On top of a servo motor, a small box holds the brake's terminals under a flat steel lid. The joint between them must be sealed.

- Box and lid outline: 27.5 × 48.5 mm, corner radius 2.
- Four M3 lid screws, centred on the outline, 18 × 39 mm apart.
- The box's rim is 2.5 mm wide, with round bosses of 3.5 mm radius at the screws.
- The lid is drawn down to 0.8 mm above the rim.
- Plug and leads must pass through the middle when the lid is off.
- IP67, some oil mist, up to about 100 °C.
- 6,000 a year.

Oil mist and 100 °C are within nitrile's range, and a flat shape can be cut from sheet on a steel-rule die, which is cheap at this volume. The sheet is 1 mm thick, so the 0.8 mm gap squeezes it by 20 %.

The outside follows the lid. The band is 3.2 mm wide and covers the 2.5 mm rim with 0.7 mm to spare inward. At the corners it widens round the screws. The holes are 3.2 mm, and at least 3.1 mm of rubber surrounds each, so the die leaves no weak strips. Toward the inside, 1.9 mm of that lies on the boss, and this is what stops water that creeps down a thread; the rest overhangs. The rest of the middle is open for the plug.

The model, in OpenSCAD:

```openscad
// Lid gasket.

$fn = 96;

GASKET_T = 1;
BOX_WIDE = 48.5;
BOX_LONG = 27.5;
BOX_SCREWS = [18, 39];  // pitch along and across the shaft
LID_R = 2;

function corners(long, wide) =
    [for (i = [1, -1], j = [1, -1]) [i * long / 2, j * wide / 2]];

LID_SCREWS = corners(BOX_SCREWS[0], BOX_SCREWS[1]);

module rounded_rectangle(long, wide, r) {
    offset(r = r)
        square([long - 2 * r, wide - 2 * r], center = true);
}

module box_outline() {
    rounded_rectangle(BOX_LONG, BOX_WIDE, LID_R);
}

module box_opening(wall, boss_r) {
    offset(r = 1) offset(delta = -1)
        difference() {
            square([BOX_LONG - 2 * wall, BOX_WIDE - 2 * wall], center = true);
            for (p = LID_SCREWS)
                translate([p[0] * (1 + 10 / BOX_SCREWS[0]), p[1] * (1 + 10 / BOX_SCREWS[1])])
                    rounded_rectangle(10 + 2 * boss_r, 10 + 2 * boss_r, boss_r);
        }
}

module gasket() {
    linear_extrude(GASKET_T)
        difference() {
            box_outline();
            box_opening(3.2, 4.8);
            for (p = LID_SCREWS)
                translate(p) circle(1.6);
        }
}

gasket();
```
